Laboratories own vacuum hoses of several sizes. This part is the end of a disposable filter's air line, onto which any of them is pushed by hand.

- Hoses: 6, 8 and 10 mm bore, each airtight at 0.7 bar vacuum without a clamp.
- Base: a polypropylene spigot of 10.24 mm diameter and 2.2 mm length, standing on a flat shoulder of 12.6 mm diameter. The joint is permanent and airtight.
- Length: at most 40 mm from the shoulder.
- Air passage: at least 3.5 mm across.
- Loads: 30 N along the axis when a hose is pulled off, and 10 N sideways at the tip.
- Environment: radiation sterilising, storage at -20 to +50 °C, single use.
- Number: 500,000 a year.

Three hose bores ask for three sealing diameters, the smallest at the tip. The steps taper from 6.1 to 6.9, 9.0 to 9.8 and 11.8 to 12.6 mm, so each hose starts at the small end of its step and tightens as it goes. Their corners are rounded by 0.5 mm.

The part is injection moulded in polypropylene, the same plastic as the spigot, so the two can be spin-welded. It must be a grade stabilised for radiation: ordinary polypropylene turns brittle after sterilising and could crack as a hose is pushed on. Its seat is 10.0 mm across, and the weld melts the 0.24 mm of interference.

A straight 4 mm bore would leave 4.3 mm of wall at the base, which would sink and spoil the sealing face. The bore therefore follows the steps, with walls near 1.3 mm, and narrows to 4 mm at the tip. It widens only toward the base, so its core draws out that way. The mould parts at the wide end, which keeps seams off the steps.

Sideways, 10 N at the end of the 9 mm long tip step gives 90 / 27 = 3.3 MPa.

The model, in OpenSCAD:

```openscad
// Hose nozzle, tip up. The spigot's shoulder lies at z = CREASE, 0.8 mm above the origin.

$fn = 96;

HOSE_STEPS = [[0.8, 12.6, 10.6, 11.8], [11.7, 9.8, 20.9, 9], [22.5, 6.9, 31.5, 6.1]];  // from, diameter, to, diameter
CREASE = HOSE_STEPS[0][0];
ROOT_D = HOSE_STEPS[0][1];
TIP_L = HOSE_STEPS[2][2];
NOZZLE_WALL = 1.3;
TIP_BORE = 4;
SPIGOT_D = ROOT_D - 2 * NOZZLE_WALL;
SPIGOT_L = 2.2;
eps = 0.01;

function unit(v) = v / norm(v);

// The points of an arc of radius r that rounds corner b between a and c.
function fillet(a, b, c, r) =
    let (
        u = unit(a - b),
        v = unit(c - b),
        half = acos(u * v) / 2,
        centre = b + unit(u + v) * r / sin(half),
        start = b + u * r / tan(half) - centre,
        a0 = atan2(start[1], start[0]),
        turn = sign(cross(v, u)) * (180 - 2 * half),
        n = max(2, ceil($fn * abs(turn) / 360))
    )
    [for (i = [0:n]) centre + r * [cos(a0 + turn * i / n), sin(a0 + turn * i / n)]];

function xy(c) = [c[0], c[1]];

// A closed profile through corners [x, y] or [x, y, fillet radius].
module half_section(corners) {
    n = len(corners);
    polygon([
        for (i = [0:n - 1])
            let (c = corners[i])
            each len(c) < 3
                ? [c]
                : fillet(xy(corners[(i + n - 1) % n]), xy(c), xy(corners[(i + 1) % n]), c[2])
    ]);
}

// The inside of the nozzle: a seat for the spigot, then steps that follow those outside.
module nozzle_bore() {
    steps = [
        for (h = HOSE_STEPS, i = [0, 2])
            [h[i + 1] / 2 - NOZZLE_WALL, h[i] - NOZZLE_WALL / 2, 0.5]
    ];
    rotate_extrude()
        half_section([
            [0, CREASE - eps],
            [SPIGOT_D / 2, CREASE - eps],
            [SPIGOT_D / 2, CREASE + SPIGOT_L],
            for (i = [1:len(steps) - 2]) steps[i],
            [TIP_BORE / 2, TIP_L],
            [TIP_BORE / 2, TIP_L + eps],
            [0, TIP_L + eps]
        ]);
}

module nozzle() {
    steps = [for (h = HOSE_STEPS, i = [0, 2]) [h[i + 1] / 2, h[i], 0.5]];
    difference() {
        rotate_extrude()
            half_section([
                [0, CREASE],
                [ROOT_D / 2, CREASE],
                for (i = [1:len(steps) - 1]) steps[i],
                [0, TIP_L]
            ]);
        nozzle_bore();
    }
}

nozzle();
```
